- This is the lower half of a clamp that holds a drone's fixed arm between two sheets; it also carries two upright leg plates.
- Datum: the arm's axis at the clamp's mid-plane.
- Arm: 16 mm tube, running on outboard over the leg plates' joint.
- Lower sheet: its top face is 11 mm below the axis. M2.5 screws come up through it 12 mm to each side, 3.8 mm deep.
- Upper half: M2.5 screws come down on the same lines and end 4.8 mm below the axis.
- Leg plates: inner faces 11 mm to each side. Their M2.5 holes lie 6.25 mm outboard and 8.5 mm below the datum.
- Along the arm the clamp itself has 6 mm.
- Loads: 93 N down from the tube; up to 185 N vertically at one leg plate's screw.
- Outdoors. 8,000 a year.

One piece of 6061-T6 does both jobs, so leg loads reach the arm's root without a bracket between.

The body is 28.5 mm wide and 4.5 mm thick, with a half-round seat of 8 mm radius and 3 mm of metal below the tube. It ends 0.3 mm under the axis. That leaves a gap for the screws to squeeze the tube. A through thread at 12 mm on each side serves the screws from above and below.

Two lugs, 5 x 5 mm, reach 7 mm outboard. Their outer faces are 22 mm apart and meet the leg plates. Their inner faces are 12 mm apart, so the upper corners clear the tube by about 0.7 mm. One threaded line crosses both lugs. At the lug's root, 185 x 4 / 20.8 gives 36 MPa.

Seat and lugs are milled from one side. The back is then faced, and the holes are drilled and tapped in a jig.

The model, in CadQuery:

```python
"""Lug clamp base. The clamp's lower half, with two lugs for the leg plates.
The origin is the brief's datum; the arm's axis is z, with +z outboard, and y is up."""

import math
import cadquery as cq

THREAD = 2.5
EDGE = 0.3  # edge break and lead-in of machined pieces
TUBE_D = 16
LEG_TUBE_LENGTH = 159
SHEET = 1.2
GAP = 22  # between the sheets, and between the leg plates
FACE = GAP / 2 + SHEET
CLAMP_T = 4.5
ROOT_WIDTH, ROOT_SCREW, ROOT_SPLIT = 28.5, 12, 0.6
LUG_LENGTH, LUG_HEIGHT, LUG_GAP, LUG_SCREW = 7, 5, 12, 4
SLEEVE_WIDTH = 22
TUBE_START = 9
LEG_LEAN = 15
SKID_CAP_D = 14
SOCKET_FLOOR = 22
LEG_LENGTH = TUBE_START + LEG_TUBE_LENGTH + SOCKET_FLOOR
SKID_Z = SKID_CAP_D / 2
LEG_PIVOT_Z = SKID_Z + LEG_LENGTH * math.cos(math.radians(LEG_LEAN))
BELLY_Z = LEG_PIVOT_Z + SLEEVE_WIDTH / 2  # the lower sheet's underside, above the ground
ARM_Z = BELLY_Z + FACE
LUG_Z = ARM_Z - GAP / 2 + LUG_HEIGHT / 2


def root_half():
    tube = cq.Workplane("XY").circle(TUBE_D / 2).extrude(CLAMP_T, both=True)
    return (
        cq.Workplane("XY")
        .box(ROOT_WIDTH, (GAP - ROOT_SPLIT) / 2, CLAMP_T)
        .translate((0, -(GAP + ROOT_SPLIT) / 4, 0))
        .cut(tube)
        .edges("|Z")
        .fillet(0.5)
        .faces("<Z")
        .edges()
        .chamfer(EDGE)
    )


def lugs():
    return (
        cq.Workplane("XY")
        .pushPoints([(k * (GAP + LUG_GAP) / 4, (LUG_HEIGHT - GAP) / 2) for k in (1, -1)])
        .rect((GAP - LUG_GAP) / 2, LUG_HEIGHT)
        .extrude(CLAMP_T / 2 + LUG_LENGTH)
        .edges("|Z")
        .fillet(0.5)
        .faces(">Z")
        .edges()
        .chamfer(EDGE)
    )


root_holes = (
    cq.Workplane("XZ")
    .pushPoints([(ROOT_SCREW, 0), (-ROOT_SCREW, 0)])
    .circle(THREAD / 2)
    .extrude(GAP, both=True)
)
lug_hole = (
    cq.Workplane("YZ")
    .center(LUG_Z - ARM_Z, CLAMP_T / 2 + LUG_SCREW)
    .circle(THREAD / 2)
    .extrude(ROOT_WIDTH, both=True)
)

result = root_half().union(lugs()).cut(root_holes).cut(lug_hole)
```
